- Carries one motor of a folding quadcopter, and one front foot.
- Datum: hinge axis at x = y = 0, arm's underside z = 0, x along the arm; mm.
- Hinge: fixed post, 4.6 at its foot and tapering upward to 4.47, between thrust faces, 11.2 across, at z 3.67 and 10.03. Swing 119° by hand.
- Detent: a sprung nose at radius 5.87, 98° from the x axis when open; it should press the arm onto its stop at both ends.
- Motor at (79, 7), base 14.5 across on z 7.3, three M1.6 screws on an 11 circle, two notches 1.4 wide in its edge. A clip turns under its centre.
- Three 1.1 wires and two 0.6 wires run from motor and lamp to the hinge, and enter the body there.
- A lamp board, 22 x 5.6, lies at (47.3, 7); a cover closes the arm from below.
- Ground is at z −32.5.
- Loads: 0.8 N thrust, 5 N on the foot in a hard landing, falls from 1 m.
- 100,000 a year.

Falls decide the material: PC-ABS is tougher than plain ABS and moulds almost as easily. The arm is a channel open below, so one vertical draw forms it and the wires are laid in from the open side.

Walls are about 1.1 mm along the beam and over 2 mm in the neck, where the foot's 5 N × 90 mm = 450 N mm arrives. The ring is 6.3 mm high, which leaves 0.06 mm between the thrust faces. Its bore is 4.75 mm at the bottom and narrows with the post to 4.62 mm at the top, which leaves 0.15 mm of play all the way up. The wires pass on one side of the sleeve only; the other side stays solid. On the wires' side a small gusset blends the neck into the ring.

Two round-crested teeth stand 9.5° inside the ends of the swing, so the sprung nose rests on their flanks and pushes the arm onto its stop.

A shallow recess centres the motor, and two keys take its torque. The leg stands outside the motor, turned 23° from the arm, and is cored from its inner side. That leaves side walls of 1.1 mm at the foot, but still 3.1 mm at the hip, where sinks and voids are likely. Before the mould is made, the foot must be widened from 5.6 to 8 mm and the core's mouth from 3.4 to 5.8 mm. The foot's walls stay at 1.1 mm, the hip keeps its outer width of 9 mm, and its walls come down to 4.5 − 2.58 = 1.9 mm. The first mouldings must still be cut open there.

CAD program (CadQuery, mm):

```python
"""Front arm right."""

import math
import cadquery as cq

WALL, THIN, DRAFT, RIB_DRAFT = 1.2, 1.1, 1.0, 0.6
SMALL_PILOT = 1.1
SMALL_BOSS = 3.4
METRIC_CLEAR = 1.8
PILOT_DEPTH = 4.7
LEAD_IN = 0.3
SEAT_PLAY = 0.15
SHUT_OFF = 3.0  # lean of the steps and notches in a rim, where the cavity shuts on the core
FRONT_Z = 32.5
FRONT_SWEEP = 29.0
ARM_L, ARM_OFFSET, ARM_H = 79.0, 7.0, 11.3
NECK_Z = 3.7
NECK_TOP = 10.0
BEAM = [(1.6, -3.9, 0), (17.5, 2.2, 8), (73, 2.7, 0), (73, 11.3, 0), (13.2, 11.8, 12), (-1.8, 3.8, 0)]
KNEE_X, KNEE_SKEW, RAMP = 23.5, 0.73, 4.0
KNUCKLE_D = 11.6
SLEEVE_D = 6.7
BORE_D = 4.75
GROOVE_D, GROOVE_TOP, WINDOW = 9.2, 8.4, (230, 260)  # the wires pass one side of the sleeve and leave between these angles
GUSSET = [(3.2, -4.75, 0), (8.4, -1.2, 0), (6, -0.9, 0), (2, -3, 0)]  # blends the neck into the knuckle
CHANNEL = [(1.2, -3.0, 0), (17.3, 3.4, 4), (26, 2.3, 4), (61, 2.6, 4), (65, 3.5, 4), (73.6, 3.5, 0),
           (73.6, 10.5, 0), (65, 10.5, 4), (61, 11.4, 4), (25, 11.7, 4), (14, 10.2, 4), (-1.3, 2.9, 0)]  # the walls are thicker in the neck and at the pod
FINGER_ANGLE = 98.0
TOOTH_R = 6.5
CREST = 0.8
TOOTH_LEAD = 9.5
TOOTH_RAKE = 0.25
POD_D, POD_H, MOTOR_Z = 19.4, 9.7, 7.3
LEG_ANGLE, LEG_OUT, LEG_BEVELS = 23.0, 13.5, (0.9, 1.7, 0.6)  # bevels at the foot, the hip and the top
COVER_SCREW_X = 29.5
COVER_BOSS_Z = 2.7
LIGHT_X = 47.3
LIGHT_BOARD, LIGHT_BOARD_Z = (22.0, 5.6, 0.8), 2.4
BASE_D = 14.5
MOTOR_PCD = 11.0
KEY_ANGLES, KEY_R, KEY_W, PILOT_H = (60, 300), 6.5, 1.2, 1.2  # notches in the base, on keys in the arm's pilot
SLOPE = math.tan(math.radians(DRAFT))
MOTOR = (ARM_L, ARM_OFFSET)
MOTOR_SCREWS = [(MOTOR_PCD / 2 * math.cos(math.radians(a)), MOTOR_PCD / 2 * math.sin(math.radians(a))) for a in (0, 120, 240)]
TOP = cq.Plane((0, 0, 0), (1, 0, 0), (0, 0, 1))
AFT = cq.Plane((0, 0, 0), (1, 0, 0), (0, -1, 0))  # sketches in x and z; heights on it are -y


def oblong(x0, x1, y0, y1, r=0.0):
    return [(x0, y0, r), (x1, y0, r), (x1, y1, r), (x0, y1, r)]


def outline(corners, inset=0.0):
    """The wire through corners (x, y, radius), counter-clockwise, moved inward by inset."""
    points, turns = [cq.Vector(x, y, 0) for x, y, _ in corners], []
    for k, (point, (*_, r)) in enumerate(zip(points, corners)):
        a, b = (point - points[k - 1]).normalized(), (points[(k + 1) % len(points)] - point).normalized()
        bend = math.atan2(a.cross(b).z, a.dot(b))
        corner = point + cq.Vector(-a.y - b.y, a.x + b.x, 0) * (inset / (1 + a.dot(b)))
        radius = r and max(r - inset * math.copysign(1, bend), 0.2)
        run = radius * math.tan(abs(bend) / 2)
        turns.append((corner - a * run, corner + (b - a).normalized() * (radius / math.cos(bend / 2) - radius), corner + b * run))
    edges = []
    for k, (start, middle, end) in enumerate(turns):
        edges.append(cq.Edge.makeLine(turns[k - 1][2], start))
        if corners[k][2]:
            edges.append(cq.Edge.makeThreePointArc(start, middle, end))
    return cq.Wire.assembleEdges(edges)


def blend(*sections, on=TOP):
    """A loft through sections (corners, height, inset) above a plane."""
    return cq.Solid.makeLoft([outline(corners, inset).moved(cq.Location(on) * cq.Location((0, 0, z))) for corners, z, inset in sections], True)


def stack(corners, *levels, on=TOP):
    """One outline lofted through levels (height, inset)."""
    return blend(*((corners, z, inset) for z, inset in levels), on=on)


def prism(corners, z0, z1, draft=DRAFT, inset=0.0):
    """An outline at z0, extruded to z1; it narrows by the draft, or widens if that is negative."""
    return stack(corners, (z0, inset), (z1, inset + abs(z1 - z0) * math.tan(math.radians(draft))))


def rib(x0, x1, y0, y1, tip, root):
    """A rib that has these sizes at its tip."""
    return prism(oblong(x0, x1, y0, y1), tip, root, -RIB_DRAFT)


def peg(x, y, z0, z1, d, draft=RIB_DRAFT):
    """A pin or cored hole of diameter d at z0 that narrows toward z1."""
    foot, way, length = cq.Vector(x, y, z0), cq.Vector(0, 0, z1 - z0), abs(z1 - z0)
    if draft:
        return cq.Solid.makeCone(d / 2, d / 2 - length * math.tan(math.radians(draft)), length, foot, way)
    return cq.Solid.makeCylinder(d / 2, length, foot, way)


def boss(x, y, tip, root, d):
    """A boss of diameter d at its tip."""
    return peg(x, y, tip, root, d, -RIB_DRAFT)


def pilot(x, y, mouth, way, depth=PILOT_DEPTH, d=SMALL_PILOT):
    """The hole for a self-tapping screw."""
    return peg(x, y, mouth, mouth + way * depth, d, 0)


def spigot_seat(x, y, mouth, way, d, height):
    """The recess in which a spigot bottoms."""
    return peg(x, y, mouth, mouth + way * height, d + SEAT_PLAY, 0)


def polar(r, angle):
    return r * math.cos(math.radians(angle)), r * math.sin(math.radians(angle))


def turn(angle, x=0, y=0):
    """A place at x, y, turned about the vertical."""
    return cq.Location((x, y, 0), (0, 0, 1), angle)


def group(*solids):
    """Several solids on one workplane."""
    return cq.Workplane("XY").newObject(solids)


def common(a, b):
    """The solid that two solids share."""
    return group(a).intersect(group(b)).solids().val()


def vee(crest, depth):
    """A square corner, rounded to its crest, whose base lies depth further out."""
    tip = crest - math.copysign(CREST * (math.sqrt(2) - 1), depth)
    return [(tip, 0, CREST), (tip + depth, -depth, 0), (tip + depth, depth, 0)]


def under_arm():
    """All that lies below the arm's underside, which climbs a skewed ramp to the neck."""
    def profile(y):
        knee = KNEE_X - KNEE_SKEW * (y - ARM_OFFSET)
        return [(-30, -60, 0), (120, -60, 0), (120, 0, 0), (knee, 0, 0), (knee - RAMP, NECK_Z, 0), (-30, NECK_Z, 0)]
    return blend((profile(30), -30, 0), (profile(-20), 20, 0), on=AFT)


def beam(wall=0.0):
    """The arm's beam; with a wall, its channel."""
    neck = GROOVE_TOP + wall if wall else NECK_TOP
    top = [(-8, -2, 0), (80, -2, 0), (80, POD_H, 0), (68.8, POD_H, 0), (66.2, ARM_H + 0.2, 0), (19.8, ARM_H + 0.2, 0), (16, neck, 0), (-8, neck, 0)]
    sides = stack(CHANNEL if wall else BEAM, (-1, wall - SLOPE), (ARM_H - 0.8 - 0.4 * wall, wall + (ARM_H - 0.8) * SLOPE), (ARM_H - wall, 1 + 0.4 * wall))
    return common(sides, stack(top, (-20, wall), (10, wall), on=AFT))


def lead_way():
    """The groove round one side of the sleeve, and the window by which the wires enter the body; the rest of the knuckle is solid."""
    sector = prism([(0.5, -1, 0), *((*polar(9, a), 0) for a in (WINDOW[0] + 5, 290, 340, 20))], NECK_Z - 1, GROOVE_TOP, RIB_DRAFT)
    window = prism([(*polar(r, a), 0) for r, a in ((3.3, WINDOW[0] + 12), (8, WINDOW[0] - 8), (8, WINDOW[1] - 4), (3.3, WINDOW[1] + 26))], NECK_Z - 1, GROOVE_TOP, SHUT_OFF, -0.1)
    return [common(peg(0, 0, NECK_Z, GROOVE_TOP, GROOVE_D), sector), window]


def tooth():
    """A detent tooth: raked as the bent finger leans, with a lead-in on top."""
    return blend((vee(TOOTH_R + TOOTH_RAKE, -2), NECK_Z, 0), (vee(TOOTH_R, -1.8), NECK_TOP - 0.9, 0), (vee(TOOTH_R - 0.95, -1.3), NECK_TOP - 0.1, 0))


def leg_section(inner, outer, half, bevel):
    return [(inner, -half, 0.9), (outer - bevel, -half, 0.3), (outer, bevel - half, 0.3),
            (outer, half - bevel, 0.3), (outer - bevel, half, 0.3), (inner, half, 0.9)]


def leg():
    """The long leg that stands beside the motor's pod."""
    foot = leg_section(10, LEG_OUT - 0.45, 2.8, LEG_BEVELS[0])
    hip = leg_section(7.4, LEG_OUT, 4.5, LEG_BEVELS[1])
    top = leg_section(7.5, 9.5, 4.1, LEG_BEVELS[2])
    return blend((foot, -FRONT_Z, 0), (hip, 0, 0), (hip, 5.4, 0.1), (top, 9, 0)).moved(turn(LEG_ANGLE, *MOTOR))


def leg_groove():
    """The long leg is cored from its inner side."""
    return prism(oblong(7.5, LEG_OUT - 1.7, -1.7, 1.7), -FRONT_Z - 1, 4.2, 0.55).moved(turn(LEG_ANGLE, *MOTOR))


def arm_rooms():
    """What is hollow in an arm from below."""
    return [beam(THIN), *lead_way(), peg(*MOTOR, 0, MOTOR_Z - WALL, POD_D - 2 * THIN)]


def arm():
    """A right front arm: a channel from the knuckle to the motor's pod."""
    fold = 90 + FRONT_SWEEP
    link = (
        group(beam())
        .union(group(peg(0, 0, NECK_Z, NECK_TOP, KNUCKLE_D, DRAFT), prism(GUSSET, NECK_Z, NECK_TOP), peg(*MOTOR, 0, POD_H, POD_D, DRAFT)))
        .union(group(*(tooth().moved(turn(a)) for a in (FINGER_ANGLE + TOOTH_LEAD, FINGER_ANGLE + fold - TOOTH_LEAD))))
        .cut(group(under_arm()))
        .union(group(leg()))
        .cut(group(leg_groove(), boss(*MOTOR, 0, -FRONT_Z, POD_D - 2 * THIN)))
        .cut(group(*arm_rooms(), spigot_seat(*MOTOR, MOTOR_Z, 1, BASE_D, POD_H - MOTOR_Z), peg(*MOTOR, POD_H, MOTOR_Z + PILOT_H, POD_D - 2.4, 45)))
        .union(group(*(rib(KEY_R, BASE_D / 2 + 0.4, -KEY_W / 2, KEY_W / 2, MOTOR_Z + PILOT_H - 0.1, MOTOR_Z - 0.3).moved(turn(a, *MOTOR)) for a in KEY_ANGLES)))
    )
    # sleeve for the hinge post, boss for the cover, pegs that hold the light board down
    link = link.union(group(
        boss(0, 0, NECK_Z, NECK_TOP - 0.5, SLEEVE_D),
        boss(COVER_SCREW_X, ARM_OFFSET, COVER_BOSS_Z, ARM_H - 0.5, SMALL_BOSS),
        *(boss(LIGHT_X + x, ARM_OFFSET, LIGHT_BOARD_Z + LIGHT_BOARD[2], ARM_H - 0.5, 1.5) for x in (-2, 8)),
    ))
    link = link.cut(group(
        peg(0, 0, NECK_Z, NECK_TOP, BORE_D),
        peg(0, 0, NECK_Z, NECK_Z + 2 * LEAD_IN, BORE_D + 2 * LEAD_IN, 45),
        pilot(COVER_SCREW_X, ARM_OFFSET, COVER_BOSS_Z, 1),
    ))
    floor = (*MOTOR, MOTOR_Z - WALL / 2)
    return (
        link
        .cut(cq.Workplane("XY", origin=floor).circle(2.8).extrude(1, both=True))  # room for the shaft's clip
        .cut(cq.Workplane("XY", origin=floor).pushPoints(MOTOR_SCREWS).circle(METRIC_CLEAR / 2).extrude(1, both=True))
    )


result = arm()
```
